A rubber roller that pulls tape through a bench machine overhangs from the front panel of a cabinet. Its shaft needs a bearing housing on that panel. Distances are forward from the panel's front face.

- Panel: 10 mm thick, with a 28 mm bore on the roller's axis. Three M4 countersunk screws come through from behind on a 39 mm circle and stand 10 mm out.
- Bearings: two 6901, 12 x 24 x 6 mm.
- The roller's core begins at 44 mm. The belt pulley's hub begins at -11.6 mm.
- Two nip wheels push the roller up with 20 N each, at 94 and 164 mm in the worst case. The tape can pull it sideways with 43 N at 129 mm.
- The shaft turns at up to 48 rpm, and the roller must stay square to the panel.
- Production is 150 a year.

With the load so far out, the distance between the bearings matters most. The housing stands 42 mm out of the panel, 2 mm short of the roller, and a 3 mm spigot reaches back into the panel's bore. The rear bearing sits partly in that spigot, so the bearing centres are 39 mm apart. The tape's pull alone then loads the rear one with 43 x 90 / 39 = 99 N.

The 27.95 mm spigot centres the housing. Its wall round the bearing is only 2 mm, but the panel encloses it.

Both seats are 24.02 mm, for outer rings that slide in with retaining compound. The 21 mm bore between them leaves a 1.5 mm shoulder for each ring.

The body is 47 mm across, which keeps 2 mm of metal outside the M4 threads. These are 12 mm deep for 10 mm of screw.

The part is round, so it is turned from 6061 bar, then drilled and tapped.

The model, in build123d:

```python
"""Feed boss."""

import math
from build123d import *

DOWN = (0, 0, -1)
UP = (0, 0, 1)
CUT = Mode.SUBTRACT
PITCH = {2.5: 0.45, 3: 0.5, 4: 0.7, 5: 0.8, 6: 1, 8: 1.25, 10: 1.5}
TAP_DRILL = {2.5: 2.05, 3: 2.5, 4: 3.3, 5: 4.2, 6: 5, 8: 6.8, 10: 8.5}
BEARING_6901 = (12, 24, 6, 15.8)
BEARING_PLAY = 0.02
LEAD_IN = 0.4
BOSS_D = 47
BOSS_L = 42
BOSS_PCD, BOSS_SPIGOT, BOSS_SPIGOT_L = 39, 28, 3


def peg(places, way, d, length, mode=Mode.ADD):
    with Locations(*[Plane(p, z_dir=way).location for p in places]):
        Cylinder(d / 2, length, align=(Align.CENTER, Align.CENTER, Align.MIN), mode=mode)


def drill(places, way, d, depth):
    peg(places, way, d, depth, CUT)


def cone(places, way, d, depth, start=0):
    with Locations(*[Plane(p, z_dir=way).offset(start).location for p in places]):
        Cone(d / 2, 0, depth, align=(Align.CENTER, Align.CENTER, Align.MIN), mode=CUT)


def tap(places, way, m, depth):
    """Blind threads; the core hole runs on 2.5 pitches and ends in the drill's point."""
    core, deep = TAP_DRILL[m], depth + 2.5 * PITCH[m]
    drill(places, way, m, depth)
    drill(places, way, core, deep)
    cone(places, way, core, 0.3 * core, deep)


def lead_in(places, way, d, size=LEAD_IN):
    with Locations(*[Plane(p, z_dir=way).location for p in places]):
        Cone(d / 2 + size, d / 2 - size, 2 * size, align=(Align.CENTER, Align.CENTER, Align.MIN), mode=CUT)


def bearing_seat(z, way, bearing):
    _, outside, width, _ = bearing
    drill([(0, 0, z)], way, outside + BEARING_PLAY, width)
    lead_in([(0, 0, z)], way, outside + BEARING_PLAY)


def turn(steps, bore=0, edge=0.4, lead=0):
    """A turned body about z from (diameter, from, to) steps; its two ends are chamfered by edge, and its bore by lead."""
    rim = [(d / 2, z) for d, a, b in steps for z in (a, b)]
    (r0, z0), (r1, z1) = rim[0], rim[-1]
    if edge:
        rim = [(r0 - edge, z0), (r0, z0 + edge), *rim[1:-1], (r1, z1 - edge), (r1 - edge, z1)]
    hole = [(bore / 2 + lead, z1), (bore / 2, z1 - lead), (bore / 2, z0 + lead), (bore / 2 + lead, z0)] if lead else [(bore / 2, z1), (bore / 2, z0)]
    revolve(Face(Wire.make_polygon([(r, 0, z) for r, z in rim + hole])), Axis.Z)


def polar(r, angle, centre=(0, 0)):
    return centre[0] + r * math.cos(math.radians(angle)), centre[1] + r * math.sin(math.radians(angle))


def circle(pcd, count, start=0, centre=(0, 0)):
    return [polar(pcd / 2, start + 360 * k / count, centre) for k in range(count)]


def at_z(places, z=0, origin=(0, 0)):
    return [(x - origin[0], y - origin[1], z) for x, y in places]


with BuildPart() as boss:
    turn([(BOSS_SPIGOT - 0.05, -BOSS_SPIGOT_L, 0), (BOSS_D, 0, BOSS_L)], BEARING_6901[1] - 3)
    bearing_seat(-BOSS_SPIGOT_L, UP, BEARING_6901)
    bearing_seat(BOSS_L, DOWN, BEARING_6901)
    tap(at_z(circle(BOSS_PCD, 3, 60)), UP, 4, 12)

result = boss.part
```
